This frame carries a float above an underwater scooter's body and a camera ahead of it. It goes on over the nose from the front and is held by one M5 thumb screw.

Datum: x from the middle plane, y aft, z up.
- Body inside the frame: up to 87 wide, top at z 152.
- Chin lug: three 3 mm prongs with 3.2 mm gaps, hole at y −43.5, z 58.
- Cheek rails: 3 thick at z 136, y −9 to 4, from x ±43 to ±45.4.
- Float: underside near z 177, and 188 in the middle, taking 2.9 mm screws from below at x ±58.2, y 20 and 35.
- Camera: 0.2 kg, on three prongs of the same sizes as the lug, round ends of 15 mm, hole at y −75, z 68, with an M5 domed nut, 8 mm across flats. The gaps are open ahead and below and closed above, so the camera hangs from the prongs and does not stand on them.

People lift the 3.5 kg scooter by the float: 35 N up at y 64. Sea water, sun and parcel knocks. 30,000 a year.

Lifting sets the layout. About the chin screw, 35 N at 107.5 mm must be held by the rails at 41 mm: 92 N, or 46 N a side. So two jaws slide over each rail as the frame goes on, and the screw pins it against the remaining 57 N. Two 3 mm tongues fill the lug's gaps.

The frame is a ring round the nose, about 130 mm wide, that leans back to the float. Its section is a channel open to the rear with 2.5 mm side walls, stiff for its weight and free to draw from the mould fore and aft. One slide forms the prongs' cross holes and the nut's boss, another the float's screw holes.

PC is chosen for toughness, since the camera prongs stick out in front and meet knocks first. The block behind them is cored from the rear to avoid thick sections. The top follows the float's underside, and four screws from below hold it.

The model, in build123d:

```python
"""Float frame."""

import math
from bisect import bisect
from functools import cache
from itertools import accumulate
from build123d import *

LEAN = math.tan(math.radians(0.75))  # draft on ribs, bosses and bores
END_LEAN = math.tan(math.radians(2))  # draft at the ends of the sculpted shells
BOND = 0.1
CLEAR = 3.5
RAIL_X, RAIL_Y, RAIL_Z, RAIL_THICK, RAIL_PLAY = (43, 45.4), (-9, 4), 136, 3, 0.25  # on each cheek; the frame's jaws slide over it
PRONG, PRONG_GAP, PRONG_HOLE, NUT_AF, NUT_BOSS = 3, 3.2, 5.3, 8, 3.3
PRONG_HALF = 1.5 * PRONG + PRONG_GAP
LUG_EYE = (-43.5, 58)
LUG_R = 6.5
CAMERA_EYE, CAMERA_R = (-75, 68), 7.5
BLOCK_FRONT = -63
FLOAT = [(0, -25.5, 103, 205.5, 23, 19), (30, -22.5, 104, 201.3, 23, 18.5), (55, -17.5, 111, 194.2, 23.5, 18), (70, -14, 126, 189.4, 24, 18),
         (88, -9, 146, 183.4, 25, 18), (120, 1.5, 149, 172.4, 25, 17.5), (158, 15, 141, 159.2, 24, 16), (185, 25.5, 121, 149.7, 21, 13.5),
         (205, 34, 97, 142.6, 17.5, 11), (216, 40, 78, 138.7, 14, 8.5), (220, 45, 68, 137.3, 11, 7), (221.5, 51, 60, 136.8, 7, 5)]
FLOAT_TOP = [(0, 0), (0.002, 0.18), (0.005, 0.34), (0.008, 0.38), (0.025, 0.44), (0.18, 0.78), (0.55, 1.02), (0.88, 1.02), (0.975, 0.88), (0.995, 0.45), (1, 0)]  # a crease runs over the front band
FLOAT_BOTTOM = [(0, 0), (0.003, 0.35), (0.035, 0.78), (0.09, 1), (0.14, 1), (0.2, 1), (0.5, 1), (0.8, 1), (0.88, 1), (0.97, 0.85), (0.995, 0.4), (1, 0)]
FLOAT_PITCH = math.tan(math.radians(5))
FRAME_OUTER = [(0, 71.5, 150), (42, 75.5, 28), (61, 108, 70), (65.5, 145, 100), (65.5, 183, 0), (0, 200, 0)]
FRAME_WINDOW = [(0, 84, 100), (39, 88, 12), (45.5, 109, 60), (46, 151.5, 7), (15, 152.5, 12), (0, 157.5, 12)]
FRAME_SLOT = [(0, 166.5, 60), (51, 159, 4), (51, 168.5, 4), (0, 180.5, 80)]
FRAME_FRONT = [(-56.5, 64), (-56, 78), (-53.5, 90), (-45.5, 105), (-32, 125), (-17, 147), (-5, 165), (20, 202)]
FRAME_REAR = [(-51.5, 20), (-51.5, 86), (-40, 96), (-19, 116), (11, 145), (36, 171), (38, 240)]
FRAME_SWEEP, FRAME_REACH = 21, 110  # the profiles stand back by the one at an x of the other
FRAME_WALL = 2.5
FRAME_SCREWS = [(58.2, 20), (58.2, 35)]


def both(points):
    """The right side's points, and their twins on the left."""
    return [(side * p[0], *p[1:]) for p in points for side in ((-1, 1) if p[0] else (1,))]


def eased(rows, count=300):
    """Rows at even steps, on curves that pass through the given ones and never overshoot them."""
    steps = [math.hypot(b[0] - a[0], max(abs(v - u) for u, v in zip(a[1:], b[1:]))) for a, b in zip(rows, rows[1:])]
    rates = [[(v - u) / h for u, v in zip(a, b)] for a, b, h in zip(rows, rows[1:], steps)]
    slopes = [rates[0], *([2 * p * q / (p + q) if p * q > 0 else 0 for p, q in zip(a, b)] for a, b in zip(rates, rates[1:])), rates[-1]]
    run, out = [0, *accumulate(steps)], []
    for i in range(count + 1):
        k = min(bisect(run, run[-1] * i / count), len(steps)) - 1
        h, t = steps[k], (run[-1] * i / count - run[k]) / steps[k]
        out.append([(1 + 2 * t) * (1 - t) ** 2 * a + t * (1 - t) ** 2 * h * p + t * t * (3 - 2 * t) * b + t * t * (t - 1) * h * q
                    for a, b, p, q in zip(rows[k], rows[k + 1], slopes[k], slopes[k + 1])])
    return out


def row_at(rows, s):
    k = min(max(bisect(rows, s, key=lambda r: r[0]), 1), len(rows) - 1)
    a, b = rows[k - 1], rows[k]
    return [u + (v - u) * (s - a[0]) / (b[0] - a[0]) for u, v in zip(a, b)]


def shrunk(rows, wall, count):
    """Stations along close rows, moved in by wall: how far along each is (-1 to 1), where, its left and right, and the rows within wall of it."""
    first, last = rows[0][0], rows[-1][0]
    for k in range(count + 1):
        along = 2 * (rows[round(k * (len(rows) - 1) / count)][0] - first) / (last - first) - 1
        s = (first + last) / 2 + along * ((last - first) / 2 - wall)
        ball = [(row_at(rows, s + wall * math.sin(a * math.pi / 24)), wall * math.cos(a * math.pi / 24)) for a in range(-12, 13)]
        yield along, s, max(r[1] + w for r, w in ball), min(r[2] - w for r, w in ball), ball


def half_skin(rows, poles, side, wall, place, count):
    """A smooth solid above (side 1) or below (-1) a seam, through close rows of station, left, right, seam and crest; wall shrinks it all round."""
    knots, wires = [0] * 3 + [k / (len(poles) - 3) for k in range(len(poles) - 2)] + [1] * 3, []
    for along, s, left, right, ball in shrunk(rows, wall, count):
        crest = side * min(side * r[4] - w for r, w in ball)
        base = row_at(rows, s)[3] - side * (1 + 0.2 * wall)  # the solid reaches past the seam, and is trimmed there
        points = [place(s - along * END_LEAN * v * abs(crest - base), left + u * (right - left), base + v * (crest - base)) for u, v in poles]
        wires.append(Wire([Edge.make_bspline(points, knots, 3), Edge.make_line(points[-1], points[0])]))
    return Solid.make_loft(wires)


@cache
def float_rows():
    return eased(sorted(both(FLOAT)))


@cache
def wing(side, wall=0.0):
    rows = [(x, front, rear, seam, seam + (top if side > 0 else -bottom)) for x, front, rear, seam, top, bottom in float_rows()]
    return half_skin(rows, FLOAT_TOP if side > 0 else FLOAT_BOTTOM, side, wall, lambda x, y, z: (x, y, z + y * FLOAT_PITCH), 60)


def outline(corners, inset=0.0):
    """A closed line through corners of x, y and radius, which run anticlockwise, moved inward by inset."""
    points, arcs = [Vector(c[0], c[1]) for c in corners], []
    for k, here in enumerate(points):
        come, go = (here - points[k - 1]).normalized(), (points[(k + 1) % len(points)] - here).normalized()
        turn = math.atan2(come.cross(go).Z, come.dot(go))
        inward = Vector(0, 0, 1).cross(come + go).normalized()
        here += inward * inset / math.cos(turn / 2)
        r = math.copysign(max(corners[k][2] - math.copysign(1, turn) * inset, 0.3), turn) if corners[k][2] else 0
        leg = r * math.tan(turn / 2)
        arcs.append((here - come * leg, here + inward * r * (1 / math.cos(turn / 2) - 1), here + go * leg))
    edges = []
    for k, corner in enumerate(corners):
        if corner[2]:
            edges.append(Edge.make_three_point_arc(*arcs[k]))
        edges.append(Edge.make_line(arcs[k][2], arcs[(k + 1) % len(arcs)][0]))
    return Wire(edges)


def drafted(corners, start, end, inset=0.0, lean=LEAN, plane=Plane.XY):
    """A prism over an outline that narrows from start to end by its draft."""
    return Solid.make_loft([plane.offset(z) * outline(corners, inset + lean * abs(z - start)) for z in (start, end)], ruled=True)


def mirrored(half):
    """A whole outline from its right half."""
    return half + [(-x, y, r) for x, y, r in half[::-1] if x]


def oblong(x0, x1, y0, y1, r=0):
    return [(x0, y0, r), (x1, y0, r), (x1, y1, r), (x0, y1, r)]


def along_y(corners, start, end, inset=0.0, lean=0.0):
    """The same prism over an outline in x and z."""
    return drafted(corners, -start, -end, inset, lean, Plane.XZ)


def along_x(corners, start, end, inset=0.0, lean=0.0):
    """The same prism over an outline in y and z."""
    return drafted(corners, start, end, inset, lean, Plane.YZ)


def pair(*solids):
    """What stands on the right, and its mirror image on the left."""
    return [*solids, *(s.mirror(Plane.YZ) for s in solids)]


def post(x, y, root, tip, d, lean=LEAN):
    """An upright boss or core pin, d across at its tip."""
    plane, long = Plane((x, y, root), z_dir=(0, 0, tip - root)), abs(tip - root)
    return Solid.make_cone(d / 2 + lean * long, d / 2, long, plane) if lean else Solid.make_cylinder(d / 2, long, plane)


def heights(solid, x, y):
    """Where an upright line meets a solid: lowest and highest."""
    found = [point.Z for point, _ in solid.find_intersection_points(Axis((x, y, 0), (0, 0, 1)))]
    return min(found), max(found)


def polar(r, angle):
    return r * math.cos(math.radians(angle)), r * math.sin(math.radians(angle))


def prong_pin(eye, start, end):
    return Solid.make_cylinder(PRONG_HOLE / 2, end - start, Plane((start, *eye), z_dir=(1, 0, 0)))


def nut_pocket(eye, end):
    """The hexagon that holds a domed nut, from the left prong outward."""
    corners = [(eye[0] + y, eye[1] + z, 0) for y, z in (polar((NUT_AF + BOND) / math.sqrt(3), 60 * k + 30) for k in range(6))]
    return along_x(corners, -PRONG_HALF, end)


def frame_prism(half, inset, way):
    """A prism along y over a frame outline, true to size at y = 0; way 1 narrows to the front."""
    return along_y(mirrored(half), 60, -70, inset - way * 90 * LEAN, way * 1.5 * LEAN)


def behind(profile, shift=0.0, curve=Polyline):
    """All that lies behind a side profile of the frame, which sweeps back toward the sides."""
    with BuildPart() as part:
        for x in (-FRAME_REACH, 0, FRAME_REACH):
            with BuildSketch(Plane.YZ.offset(x)):
                with BuildLine():
                    points = [(y + shift + FRAME_SWEEP * abs(x) / FRAME_REACH, z) for y, z in profile]
                    curve(points)
                    Polyline(points[-1], (120, points[-1][1]), (120, points[0][1]), points[0])
                make_face()
        loft()
    return part.solid()


@cache
def frame_screws():
    """The seats of the screws that hold the float on the frame."""
    return [(x, y, heights(wing(-1), abs(x), y)[0] - 3.8) for x, y in both(FRAME_SCREWS)]


(eye_y, eye_z), (lug_y, lug_z), rear = CAMERA_EYE, LUG_EYE, FRAME_REAR[0][0]
with BuildPart() as channel:
    add(frame_prism(FRAME_OUTER, FRAME_WALL, 1))
    add([frame_prism(FRAME_WINDOW, -FRAME_WALL, -1), frame_prism(FRAME_SLOT, -FRAME_WALL, -1)], mode=Mode.SUBTRACT)
    add(behind(FRAME_FRONT, FRAME_WALL + 0.5, Spline), mode=Mode.INTERSECT)
    add(wing(-1).translate((0, 0, -FRAME_WALL)), mode=Mode.SUBTRACT)
    for x, y, z in frame_screws():  # seats for the screws' heads
        add(along_y(oblong(*sorted((x - math.copysign(3.2, x), 1.2 * x)), z, z + 9), y + 4, -10, 4 * LEAN, -LEAN), mode=Mode.SUBTRACT)
    add(along_y(oblong(-PRONG_HALF - 1, PRONG_HALF + 1, 60, FRAME_WINDOW[0][1]), -60, -40), mode=Mode.SUBTRACT)
with BuildPart() as mount:
    with BuildSketch(Plane.YZ):
        with BuildLine():
            tip = CenterArc(CAMERA_EYE, CAMERA_R, 140, 128)
            TangentArc(tip @ 0, (rear - 2, FRAME_WINDOW[0][1] - 1.2), tangent=-(tip % 0))
            Polyline((rear - 2, FRAME_WINDOW[0][1] - 1.2), (rear, FRAME_WINDOW[0][1] - 1.2), (rear, lug_z - LUG_R), (BLOCK_FRONT + 2, lug_z - LUG_R + 0.5),
                     (BLOCK_FRONT, lug_z - LUG_R + 2.5), (BLOCK_FRONT, eye_z - CAMERA_R - 0.4), tip @ 1)
        make_face()
    extrude(amount=PRONG_HALF + 1, both=True)
    add(along_y(oblong(-PRONG_HALF, PRONG_HALF, 40, 95), eye_y - 10, rear + 1, 10 * LEAN, -LEAN), mode=Mode.INTERSECT)
    add(pair(along_y(oblong(PRONG / 2, PRONG / 2 + PRONG_GAP, 40, eye_z + CAMERA_R), eye_y + CAMERA_R + 0.7, eye_y - 10, 0, -LEAN)), mode=Mode.SUBTRACT)
    with BuildSketch(Plane.YZ.offset(1 - PRONG_HALF)), Locations(CAMERA_EYE):
        Circle(LUG_R)
    extrude(amount=-NUT_BOSS - 1, taper=1)
with BuildPart() as tongue:
    add(along_x([(rear - 1, lug_z - LUG_R + 0.3, 0), (lug_y + 6, lug_z - 6, 5.8), (lug_y + 6, lug_z + 6, 5.8), (rear - 1, lug_z + LUG_R - 0.3, 0)], 0, PRONG_HALF))
    add(along_y(oblong(PRONG / 2 + 0.1, PRONG / 2 + PRONG_GAP - 0.1, 40, 80), rear - 1, -30, -2 * LEAN, LEAN), mode=Mode.INTERSECT)
jaws = [along_y(oblong(RAIL_X[0], RAIL_X[1] + 1.5, *sorted(RAIL_Z + way * (RAIL_THICK / 2 + RAIL_PLAY + dz) for dz in (0, RAIL_THICK))), 12, RAIL_Y[0] - 1, -12 * LEAN, LEAN)
        for way in (-1, 1)]
with BuildPart() as frame:
    add(frame_prism(FRAME_OUTER, 0, 1))
    add([frame_prism(FRAME_WINDOW, 0, -1), frame_prism(FRAME_SLOT, 0, -1)], mode=Mode.SUBTRACT)
    add(behind(FRAME_FRONT, 0, Spline), mode=Mode.INTERSECT)
    front = min(frame.faces(), key=lambda face: face.normal_at().Y)
    fillet([edge for edge in front.edges() if edge.center().Z < FRAME_OUTER[-2][1] - 1], 1.5)
    add(pair(*jaws))
    add(behind(FRAME_REAR), mode=Mode.SUBTRACT)
    add(wing(-1), mode=Mode.SUBTRACT)
    add(channel.part, mode=Mode.SUBTRACT)
    add(mount.part)
    add(pair(tongue.solid()))
    add(along_y(oblong(-5.3, 5.3, lug_z + LUG_R + 1, FRAME_WINDOW[0][1] - 5.5, 1), rear + 1, BLOCK_FRONT - 1.3, 0, LEAN), mode=Mode.SUBTRACT)  # cores the neck
    for x0, x1 in ((-6.4, -4.8), (-1.4, 1.4), (4.8, 6.4)):  # and the block, beside the tongues
        add(along_y(oblong(x0, x1, lug_z - LUG_R + 2.2, lug_z + LUG_R - 0.5), rear + 0.5, BLOCK_FRONT + 3.5, 0, LEAN), mode=Mode.SUBTRACT)
    add([prong_pin(CAMERA_EYE, -15, 15), nut_pocket(CAMERA_EYE, -15), prong_pin(LUG_EYE, -15, 15)], mode=Mode.SUBTRACT)
    add([post(x, y, z, z + 12, CLEAR, 0) for x, y, z in frame_screws()], mode=Mode.SUBTRACT)

result = frame.part
```
